Two pawls side by side keep the gear of a strap tensioner from running back. They stand half a tooth apart, so that less strap is lost. This is the upper-acting one. Places are from the pawls' common pin, 6 mm thick.

- Gear: 27 teeth, module 1.75, tips at 25.9 mm radius; axis 32.9 mm behind and 5.2 mm below the pin.
- Stop a tooth that moves upward on the gear's front side, 6.9° below the level of its axis. The other pawl stops one at 13.6°.
- Half of a slot 12.8 mm wide is available.
- A 4 mm spring of 0.4 mm wire pushes rearward, 9.5 mm below the pin. Its seat is 6.5 mm ahead, and it is 7 mm long while this pawl rides on a tooth.
- Holds 3.4 kN alone.
- Greased; 3,000 a year.

The stopping angle puts the tip 12.6 mm from the pin, at 23.3 mm from the gear's axis, so it reaches 2.6 mm into the tooth gap.

Its holding face leans 24° from the gear's radius. The tooth's push then passes about 3 mm to one side of the pin, on the side that draws the pawl deeper in. The spring only has to start the engagement. The back of the tip is a ramp, over which the teeth click in the pulling direction.

The pawl is 6 mm wide. On the pin, 3.4 kN / (6 x 6) = 94 MPa is modest for hardened 42CrMo4. The hub keeps 2.4 mm of metal round a 6.2 mm hole.

A tail reaches down to the spring and ends in a 2.6 mm spigot that keeps the coil in place. Tip, tail and spigot come out of one investment casting, and only the hole is drilled.

The model, in CadQuery:

```python
"""Short pawl."""

import math
import cadquery as cq

MODULE = 1.75
SHIFT = 0.3
PINION_TEETH = 16
GEAR_TEETH = 27
CENTRES, MESH_ANGLE = MODULE * ((PINION_TEETH + GEAR_TEETH) / 2 + 2 * SHIFT), -49
HOLD_PIN_D = 6
PIN_PLAY = 0.2
HOLD_W, HOLD_HUB_R, HOLD_TIP_R, HOLD_TIP, HOLD_RIDES = 6, 5.5, 23.3, 193.6, (-1.1, -10.9)
HOLD_HEEL = 0.5
HOLD_ARM = 9.5
HOLD_SPRING = (4, 0.4, 7)


def turn(v, angle):
    c, s = math.cos(math.radians(angle)), math.sin(math.radians(angle))
    return cq.Vector(v.x * c - v.y * s, v.x * s + v.y * c)


def polar(r, angle, about=(0, 0)):
    return cq.Vector(about) + turn(cq.Vector(r, 0), angle)


AXLE = polar(CENTRES, MESH_ANGLE)
HOLD_PIN = cq.Vector(-7.5, -24)


def outline(*circles):
    """The wire of a belt, run anticlockwise round circles (x, y, radius): a negative radius is hollow, none a corner."""
    circles = [(cq.Vector(c[0], c[1]), c[2] if len(c) > 2 else 0) for c in circles]
    spans = []
    for (a, ra), (b, rb) in zip(circles, circles[1:] + circles[:1]):
        out = turn((b - a).normalized(), math.degrees(math.asin((ra - rb) / (b - a).Length)) - 90)
        spans.append((a + out * ra, b + out * rb))
    belt = cq.Workplane("XY").moveTo(spans[0][0].x, spans[0][0].y)
    for (_, end), (start, _) in zip(spans, spans[1:] + spans[:1]):
        belt = belt.lineTo(end.x, end.y)
        if (end - start).Length > 1e-6:
            belt = belt.tangentArcPoint(start, relative=False)
    return belt.close()


def beak(centre, r, angle, hand, ride=0):
    """A pawl's point in a tooth gap of the wheel at centre: the end of its ramp, its tip, the end of its face."""
    tip = polar(r, angle, centre)
    points = (polar(5.5, angle - hand * 57, tip), tip, polar(3.3, angle + hand * 24, tip))
    return [turn(p, ride).toTuple()[:2] for p in points]


def pawl_casting(profile, width, heel, arm, spring):
    # spigot for the spring
    spigot = (
        cq.Workplane("YZ", origin=(heel, -arm, 0))
        .circle(spring[0] / 2 - spring[1] - 0.3)
        .extrude(2, both=True)
    )
    return profile.extrude(width / 2, both=True).union(spigot)


def hold_pawl_casting(stagger):
    """The short pawl (1) stands half a pitch from the long one (0), and rides on a tooth while that one holds."""
    point = beak(AXLE - HOLD_PIN, HOLD_TIP_R, HOLD_TIP - stagger * 180 / GEAR_TEETH, 1, HOLD_RIDES[stagger])
    profile = outline(*reversed(point), (0, 0, HOLD_HUB_R), (HOLD_HEEL - 2, -7.4, -2), (HOLD_HEEL + 1, -11.5, 1))
    return pawl_casting(profile, HOLD_W, HOLD_HEEL, HOLD_ARM, HOLD_SPRING)


blank = hold_pawl_casting(1)
pin = HOLD_PIN_D

result = blank.faces(">Z").workplane(origin=(0, 0, 0)).hole(pin + PIN_PLAY)
```
